- Keeps dust in the fixed track of a linear axis from reaching the balls. One sits at each corner of the moving carriage.
- Datum: a point on the front of the ball-return cap, 6 mm from the centre of the ball row.
- The track is a groove for 4.5 mm balls in a wall that stands 6.6 mm from the datum. A grease slot 1.5 mm wide runs along its bottom, 2.8 mm deep from the wall's face.
- The cap has two round collars, 6.6 mm across and 1.2 mm high, 1.5 mm from the datum on the side away from the track, 7 mm above and below. A flat plate is screwed down onto them and may clamp this part.
- It rubs along greased steel at up to 4 m/s, in both directions.
- 2,400 a year, changed when worn.

A lip has to follow a greased track lightly, so the material is nitrile rubber, which stands grease. The part is flat, cut from 1.5 mm sheet with a steel-rule die.

The lip's half width and, once the plate is down, its reach are both 2.45 mm from the ball row's centre, 0.2 mm more than a ball. It therefore presses lightly on the arch, on both sides of the grease slot. It reaches only 0.2 mm below the ball's path, so dirt lying deeper stays there: 0.95 mm of the slot's depth is open beneath the lip.

No hole is needed to hold it. A tongue 7 mm wide passes between the two collars, and shoulders behind the lip stand 0.2 mm from them, so the track can't push the lip back any further. The plate stops on the collars at 1.2 mm and squeezes the sheet by a fifth, however hard the screws are turned. Both halves are alike, so one shape fits all four corners.

The lip is cut short to allow for this squeeze. Rubber keeps its volume: about 96 mm² between cap and plate loses 0.3 mm of thickness, and these 29 mm³ bulge out round an edge 45 mm long and 1.2 mm high, by 0.5 mm on average. A lip cut to its full reach would then stand about 0.7 mm beyond a ball, not 0.2 mm, and press too hard. So the lip and the front edge beside it are set back by 0.5 mm: the free lip reaches 1.95 mm from the row's centre, and the bulge brings it to 2.45 mm. As 0.5 mm is only an average, a trial piece must be clamped in place before the die is made, to check that the lip reaches 2.45 mm from the row's centre.

CAD program (build123d, mm):

```python
"""Wiper. The origin is the datum on the cap's front; X points to the track, Y upward and Z away from the cap."""

from build123d import *

BALL_D = 4.5
TURN_R = 6
ARCH_R = 0.52 * BALL_D
RETURN_SIDE = 5.9
RETURN_SCREW_Y = -1.5
RETURN_SCREW_Z = 7
COLLAR_D = 6.6
WIPER_T, WIPER_H, WIPER_BACK, WIPER_CORNER = 1.5, 22, 6.5, 4.5
WIPER_PRESS = 0.2  # how much further than a ball the lip reaches once clamped
WIPER_BULGE = 0.5  # how far the clamped rubber pushes the lip and front edge forward; they are cut this much further back
UP = (0, 0, 1)


def profile(corners, voids=(), plane=Plane.XY):
    """A sketch through corners (u, v) or (u, v, radius), less its voids."""
    with BuildSketch(plane) as sketch:
        for k, loop in enumerate([corners, *voids]):
            Polygon(*[p[:2] for p in loop], align=None, mode=Mode.SUBTRACT if k else Mode.ADD)
            for u, v, r in [p for p in loop if len(p) > 2 and p[2]]:
                fillet(sketch.vertices().sort_by_distance((u, v, 0))[0], r)
    return sketch.sketch


def above_and_below(half):
    return half + [(p[0], -p[1], *p[2:]) for p in reversed(half)]


def wiper_outline():
    """A tongue between the return cap's collars, shoulders against them, and a lip in the track."""
    room, lip, flank = COLLAR_D / 2 + 0.2, BALL_D / 2 + WIPER_PRESS, WIPER_H / 2 - WIPER_CORNER
    tongue, shoulder, top = RETURN_SCREW_Z - room, RETURN_SCREW_Y + room, RETURN_SCREW_Z + 0.5
    front, tip = RETURN_SIDE - WIPER_BULGE, TURN_R + lip - WIPER_BULGE
    return above_and_below([(-WIPER_BACK, -tongue, 1), (shoulder, -tongue, 0.5), (shoulder, -top, 0.5), (front + flank - top, -top), (front, -flank),
                            (front, -lip), (tip, -lip, ARCH_R)])


with BuildPart() as wiper:
    extrude(profile(wiper_outline()), WIPER_T, dir=UP)

result = wiper.part
```
